At the centre of a centrifuge rotor, this part receives the lid's screw and lets a 5 mm hexagon key through to the shaft nut below. Heights are from the underside of the aluminium disc that carries it.

- The disc has a 20 mm bore up to height 4.5, then a 14.1 mm hole up to its top at height 8. The hole's edges are rounded to 0.5 mm.
- Lid screw, when shut: M10 × 1.5, tip at height 16.75 with a 1 mm chamfer, head's underside at 25.5. It must let go after four turns.
- The lid's sleeve, 15 mm inside, comes down around the part.
- The nut's 10.8 mm body rises inside it to height 15. The nut's flange, 19 mm across, must be stopped at height 1.5.
- Pull from the lid is up to 2 kN, with 3 N m; the nut pushes up with 1.1 kN.
- Steam at 121 °C; 1,000 a year.

Both loads act upward, so the post has a foot that goes in from below and bears against the step in the disc. The foot is 3 mm thick and stops the nut at height 1.5. Its straight knurl, 20.04 mm across in a 20 mm bore, carries the screw's torque.

The outside is 14 mm, which leaves 0.5 mm all round inside the lid's sleeve. An 11 mm bore runs up to height 16.5 and clears the raised nut by 1.5 mm. The wall there is 1.5 mm thick, and 2 kN over its 59 mm² gives 34 MPa.

Above the bore comes the M10 thread. The top stands at height 24.5 with a countersink 0.75 mm deep, so the screw's thread leaves after 6 mm, exactly four turns. The countersunk mouth also guides the screw in.

The part is turned, knurled and tapped from stainless 303 bar.

The part in OpenSCAD (millimetres):

```openscad
// Post, foot down. z = 0 lies 28.5 mm below the underside of the disc.

$fn = 96;
eps = 0.01;

BREAK = 0.5;
// interference of the knurled foot in its bore; slope of a 140 degree drill
KNURL_FIT = 0.04;
DRILL_POINT = tan(20);
BOSS_Z = 1;
CONE_LENGTH = 19.5;
POST_D = 14;
POST_Z = 53;
POST_MOUTH_D = 11.5;
POST_FOOT_D = 20;
POST_FOOT_T = 3;
POST_BORE_D = 11;
POST_BORE_Z = 45;
NUT_PITCH = 1.25;
NUT_TURNS = 4;
FLANGE_T = 2.5;
SEAT_T = 2;
SCREW_D = 10;
SEAT_Z = BOSS_Z + CONE_LENGTH;
FLANGE_Z = SEAT_Z + SEAT_T;
FLANGE_TOP = FLANGE_Z + FLANGE_T;
POST_FOOT_Z = FLANGE_TOP + NUT_TURNS * NUT_PITCH;
POST_FOOT_TOP = POST_FOOT_Z + POST_FOOT_T;

function chamfered(r, z0, z1, size) =
    [[r - size, z0], [r, z0 + size], [r, z1 - size], [r - size, z1]];

// Points of a quarter circle about (r, z), from angle a0 to a1
function arc(r, z, radius, a0, a1, steps = 24) =
    [for (i = [0:steps])
        let (a = a0 + (a1 - a0) * i / steps)
        [r + radius * cos(a), z + radius * sin(a)]];

POST_FOOT = chamfered((POST_FOOT_D + KNURL_FIT) / 2, POST_FOOT_Z, POST_FOOT_TOP, BREAK);  // straight-knurled
POST_OUTSIDE = concat(
    POST_FOOT,
    arc(POST_D / 2 + BREAK, POST_FOOT_TOP + BREAK, BREAK, 270, 180),
    arc(POST_D / 2 - BREAK, POST_Z - BREAK, BREAK, 0, 90)
);
POST_BORE = [
    [0, POST_BORE_Z + DRILL_POINT * POST_BORE_D / 2],
    [POST_BORE_D / 2, POST_BORE_Z],
    [POST_BORE_D / 2, POST_FOOT_Z + BREAK],
    [POST_BORE_D / 2 + BREAK, POST_FOOT_Z]
];

// Screw hole with a 90 degree countersink, down from z = 0 into the bore
module countersunk_hole() {
    sink = (POST_MOUTH_D - SCREW_D) / 2;
    translate([0, 0, POST_BORE_Z - POST_Z])
        cylinder(h = POST_Z - POST_BORE_Z + eps, d = SCREW_D);
    translate([0, 0, -sink - eps])
        cylinder(h = sink + 2 * eps, r1 = SCREW_D / 2 - eps, r2 = POST_MOUTH_D / 2 + eps);
}

module post() {
    difference() {
        rotate_extrude()
            polygon(concat(POST_OUTSIDE, [[0, POST_Z]], POST_BORE));
        translate([0, 0, POST_Z])
            countersunk_hole();
    }
}

post();
```
